Two cameras look out sideways from the robot's base, one on each side. Please design what holds each of them; we build 400 a year.

It hangs from a 3 mm steel plate, whose underside is z = 0. The plate has two 3.4 mm holes at 218 mm from the robot's axis, 36 mm apart; M3 × 6 screws come from above, and there is no access for nuts. The camera's optical axis is at z = -30 and points outward. Its body is 38 × 38 × 8 mm with a 14 mm lens in front and two screw holes 30 mm apart, level with the lens. A round housing, 51 mm across, seats in front at radius 236, and the same screws should clamp both. Below, a tyre can rise to z = -55; its outer face is 217 mm from the robot's axis.

Camera and housing weigh about 0.1 kg. The view must not shift as the robot jolts over thresholds.

An angle does this: a flange under the plate and a web between camera and housing. I cut and fold it from 4 mm steel and zinc plate it. The thickness is there for the threads: the flange is tapped M3 straight through, and the screws reach 3 mm into it, six pitches, so no nut is needed.

The web's outer face lies at radius 236, where the housing seats, and the camera lies against its back. A 14.5 mm hole passes the lens, and two 3.2 mm holes let the screws run from camera to housing, which clamps all three together.

The camera's top edge is at z = -11 and the inside of the fold ends at -8, so the body lies flat on the web. The web is 54 mm wide, a little more than the housing, and ends at z = -53, above the tyre's highest point. For 0.1 kg this is stiff enough to keep the camera's aim.

CAD program (CadQuery, mm):

```python
"""Side mount."""

import cadquery as cq

BASE_TOP = 238
PLATE = 3
THICK = 4
TAPPING_CLEAR = {2.9: 3.2, 3.5: 3.9}
UPPER_Z = BASE_TOP - PLATE
CAMERA_Z = 205
MOUNT_R, MOUNT_FLANGE_R, MOUNT_SCREW_R, MOUNT_SCREW_PITCH = 236, 200, 218, 36  # hanging brackets
SIDE_MOUNT_W = 54
SIDE_MOUNT_Z = 182
HOUSING_BORE = 14.5
CAMERA_SCREW_PITCH = 30

MOUNT_FLANGE_HOLES = [(x, -MOUNT_SCREW_R) for x in (-MOUNT_SCREW_PITCH / 2, MOUNT_SCREW_PITCH / 2)]


def camera_mount(width, bottom):
    """A bracket for a camera; z = 0 is the upper plate's underside."""
    web = THICK - MOUNT_R
    low = bottom - UPPER_Z
    lens = cq.Workplane("XZ", origin=(0, -MOUNT_R, CAMERA_Z - UPPER_Z))
    return (
        cq.Workplane("YZ")
        .polyline([
            (-MOUNT_FLANGE_R, 0),
            (-MOUNT_R, 0),
            (-MOUNT_R, low),
            (web, low),
            (web, -THICK),
            (-MOUNT_FLANGE_R, -THICK),
        ])
        .close()
        .extrude(width / 2, both=True)
        .edges(cq.selectors.NearestToPointSelector((0, web, -THICK)))
        .fillet(THICK)
        .edges(cq.selectors.NearestToPointSelector((0, -MOUNT_R, 0)))
        .fillet(2 * THICK)
        .copyWorkplane(cq.Workplane("XY"))
        .pushPoints(MOUNT_FLANGE_HOLES)
        .hole(3, THICK)
        .copyWorkplane(lens)
        .pushPoints([(0, 0)])
        .hole(HOUSING_BORE, THICK)
        .copyWorkplane(lens)
        .pushPoints([(-CAMERA_SCREW_PITCH / 2, 0), (CAMERA_SCREW_PITCH / 2, 0)])
        .hole(TAPPING_CLEAR[2.9], THICK)
    )


result = camera_mount(SIDE_MOUNT_W, SIDE_MOUNT_Z)
```
